At the back of a van two upright posts carry the rear panel, and near their tops they must be joined so that someone leaning sideways on the panel with 300 N doesn't sway it. Each post is a steel tube 40 mm wide, 30 mm deep and with 1.5 mm walls, held at 650 mm above the road, and the inner faces stand 360 mm apart; the joint belongs about 1,474 mm up, must not stand out behind the posts, and has to stay below 1,489 mm, where a camera's nut sits on the midline. The yearly need is 400, for a damp place behind the panel.

One post by itself is a cantilever 824 mm long. With 300 N at the top it moves about 6 mm, enough to rub a panel seam. Tied together, the two share the push and the sway is at most 3 mm, less still because welded corners resist turning.

The tie itself sees little force, so I choose it for its fit. Square tube of 25 x 25 x 1.5 mm in S235 is narrower than the 30 mm posts, which leaves room to set it flush with their rear faces. Centred at 1,473.5 mm, its top comes to 1,486 mm and clears the camera's nut by 3 mm. The 1.5 mm wall matches the posts', so both sides of the weld heat alike. Bare S235 would rust in the damp, so both ends are welded all round, which shuts the tube, and the outside is painted with the frame.

It is sawn square at 360 mm to fit between the posts. That length also sets their spacing at the top when the frame is welded.

CAD program (FreeCAD, mm):

```python
"""Tail tie. Z runs along the tube from one post's inner face to the other's; in the van it lies level, with X up."""

import FreeCAD as App
import Part
from FreeCAD import Vector

RAIL_X = 200


def rounded_bar(w, h, r, length):
    bar = Part.makeBox(w, h, length, Vector(-w / 2, -h / 2, 0))
    corners = [e for e in bar.Edges if e.BoundBox.ZLength > length / 2]
    return bar.makeFillet(r, corners)


w = 25
h = 25
wall = 1.5
length = 2 * RAIL_X - 40

outside = rounded_bar(w, h, 2 * wall, length)
inside = rounded_bar(w - 2 * wall, h - 2 * wall, wall, length)

result = outside.cut(inside)
Part.show(result)
```
